Design the fixed base of a small outrunner motor that drives a quadcopter propeller. Heights are from its mounting face. Two ball bearings, 2 x 5 x 2.5 mm, carry the shaft: the lower one flush with the mounting face, the upper one with its top at 11.4. A wound stator with a 6.64 mm bore sits from 4.4 to 10.4; its winding hangs down to 3.5 and leaves the middle 8.8 mm free. The rotor's steel ring, 23 mm outside and 21.4 inside, turns with its lower edge at 3.6. Four M2 screws come up through the arm in a cross, one pair 12 mm apart and the other 16, and reach 3.0 high. Three 1.2 mm leads leave the winding sideways, low down, midway between two screws. Thrust of 4.4 N pulls the rotor upward against the lower bearing. The motor cools by open air. Yearly need is 8,000.

Bearings and stator must share one axis, so the base is turned from 6061-T6 bar and the openings are milled afterwards. The centre is a 6.6 mm tube. Both ends are bored 4.99 for a light press on the 5 mm bearings, against a rib with a 4.2 mm bore. The lower bearing pushes up on that rib, so thrust never relies on the press fit. The wall round the upper bearing is 0.8 mm. An 8 mm shoulder at 4.4 sets the stator's height, and the stator is bonded to the tube.

Four legs, 4.5 mm wide, run out along the screw cross. They are 3.2 mm thick, which gives the M2 threads 3 mm of screw. Between them only a rim 1 mm thick remains, its underside 2.2 above the mounting face, so the leads pass beneath it. The openings inside the rim let air into the winding. The rim's top at 3.2 stays 0.4 mm under the turning ring.

The part in FreeCAD (millimetres):

```python
"""Motor base."""

import FreeCAD as App
import Part
from FreeCAD import Vector
from math import cos, radians, sin

EDGE_BREAK = 0.2
MOUNT_RADII = (6, 8)
MOUNT_ANGLE = 45
BELL_D, BASE_T, LEG_W, LEG_H = 23, 3.2, 4.5, 2.2
BASE_WINDOW_RADII, BASE_WINDOW_R = (5, 10.2), 1.1
TUBE_D, TUBE_TOP, SHOULDER_D, RIB_BORE = 6.6, 11.4, 8, 4.2
BEARING_D = 5
BEARING_W = 2.5
SEAT_D = BEARING_D - 0.01  # a light press that spares the bearing's play; the rib takes the thrust
STATOR_Z = 4.4
Z_AXIS = Vector(0, 0, 1)


def polar(r, angle, z=0):
    return Vector(r * cos(radians(angle)), r * sin(radians(angle)), z)


MOUNT_HOLES = [polar(MOUNT_RADII[k % 2], MOUNT_ANGLE + 90 * k) for k in range(4)]


def between_legs(outer, height):
    # drawn with the legs along x and y, then turned to the mount angle
    ring = Part.makeCylinder(outer, height).cut(Part.makeCylinder(BASE_WINDOW_RADII[0], height))
    leg = Part.makeBox(4 * outer, LEG_W, height, Vector(-2 * outer, -LEG_W / 2, 0))
    for turn in (0, 90):
        ring = ring.cut(leg.rotated(Vector(), Z_AXIS, turn))
    corners = [e for e in ring.Edges if e.BoundBox.ZLength > height / 2]
    return ring.makeFillet(BASE_WINDOW_R, corners).rotated(Vector(), Z_AXIS, MOUNT_ANGLE)


# half section, radius and height
section = [
    (SEAT_D / 2 + EDGE_BREAK, 0),
    (BELL_D / 2, 0),
    (BELL_D / 2, BASE_T),
    (SHOULDER_D / 2, BASE_T),
    (SHOULDER_D / 2, STATOR_Z),
    (TUBE_D / 2, STATOR_Z),
    (TUBE_D / 2, TUBE_TOP - EDGE_BREAK),
    (TUBE_D / 2 - EDGE_BREAK, TUBE_TOP),
    (SEAT_D / 2 + EDGE_BREAK, TUBE_TOP),
    (SEAT_D / 2, TUBE_TOP - EDGE_BREAK),
    (SEAT_D / 2, TUBE_TOP - BEARING_W),
    (RIB_BORE / 2, TUBE_TOP - BEARING_W),
    (RIB_BORE / 2, BEARING_W),
    (SEAT_D / 2, BEARING_W),
    (SEAT_D / 2, EDGE_BREAK),
]
outline = Part.makePolygon([Vector(r, 0, z) for r, z in section + section[:1]])
base = Part.Face(outline).revolve(Vector(), Z_AXIS, 360)

base = base.cut(between_legs(BELL_D / 2 + 2, LEG_H))
base = base.cut(between_legs(BASE_WINDOW_RADII[1], BASE_T))
for hole in MOUNT_HOLES:
    base = base.cut(Part.makeCylinder(2 / 2, BASE_T + 2, hole - Z_AXIS))

result = base.removeSplitter()
Part.show(result)
```
